Each rotor arm of a drone carries a motor controller on top of its tube, held from below by two of these parts.

- Tube: carbon fibre, 50 mm outside; it must not be drilled or scratched.
- Controller: 360 g, with a hollow underside that fits the tube. At each strap it has two feet, 14 mm wide, with M3 threads 32 mm either side of the tube's axis. The feet end 0.5 mm above the axis.
- A folded arm may hang plumb, and the controller must not slide down it. Its weight is then 3.5 N; in flight, at full thrust without a load, the drone's 4.1 g make that 14 N.
- On the nose and tail arms, the strap nearer the motor is also the fold's end stop: an arm that is pushed 38.5° past plumb lands with it on the landing gear's cross tie, an aluminium tube 20 mm across.
- It sits in the rotor's downwash, in rain and dust.
- Yearly need: 3,600.

The controller's loads are small, but the strap must grip a carbon tube without marking it, 3,600 times a year. That points to a moulding in glass-filled nylon.

It is a half ring, 3 mm thick, bored to the tube's 50 mm, with a flat ear at each side. The ears are 4 mm thick and 14 mm wide, like the controller's feet, with 3.4 mm holes at ±32 mm.

Where an arm is pushed against the cross tie, the tube backs the ring, so its 3 mm wall is squeezed and not bent. An arm that is let fall strikes harder; that blow is not worked out here, and is still to be tried with a moulded strap.

The ears' upper faces lie 0.5 mm below the tube's axis. With the feet 0.5 mm above it, 1 mm stays open, so the screws pull the strap onto the tube instead of closing ear against foot. That clamping holds the controller when the arm hangs plumb.

The sides taper by 1° from the ears down, so the part leaves a simple two-part mould.

CAD program (CadQuery, mm):

```python
"""Controller strap."""

import cadquery as cq

CLEAR = {3: 3.4, 4: 4.5, 5: 5.5, 6: 6.6}
DOWN = (0, 0, -1)
BOTH = (1, -1)
DRAFT = 1
TUBE_D = 50
STRAP_W = 14
STRAP_T = 3
STRAP_EAR = 4
STRAP_SCREW = 32
STRAP_GAP = 0.5

outline = (
    cq.Sketch()
    .rect(STRAP_W, 2 * STRAP_SCREW + 9)
    .vertices()
    .fillet(5)
)
envelope = (
    cq.Workplane(cq.Plane((0, 0, -STRAP_GAP), (1, 0, 0), DOWN))
    .placeSketch(outline)
    .extrude(TUBE_D, taper=DRAFT)
)
ears = cq.Workplane("XY", origin=(0, 0, -STRAP_GAP - STRAP_EAR)).box(
    2 * STRAP_W, 2 * TUBE_D, STRAP_GAP + STRAP_EAR, centered=(True, True, False)
)
tube = cq.Workplane("YZ").circle(TUBE_D / 2).extrude(STRAP_W, both=True)

strap = (
    cq.Workplane("YZ")
    .circle(TUBE_D / 2 + STRAP_T)
    .extrude((STRAP_W + 2) / 2, both=True)
    .union(ears)
    .intersect(envelope)
    .cut(tube)
    .copyWorkplane(cq.Workplane("XY"))
    .pushPoints([(0, side * STRAP_SCREW) for side in BOTH])
    .hole(CLEAR[3], 6)
)

result = strap
```
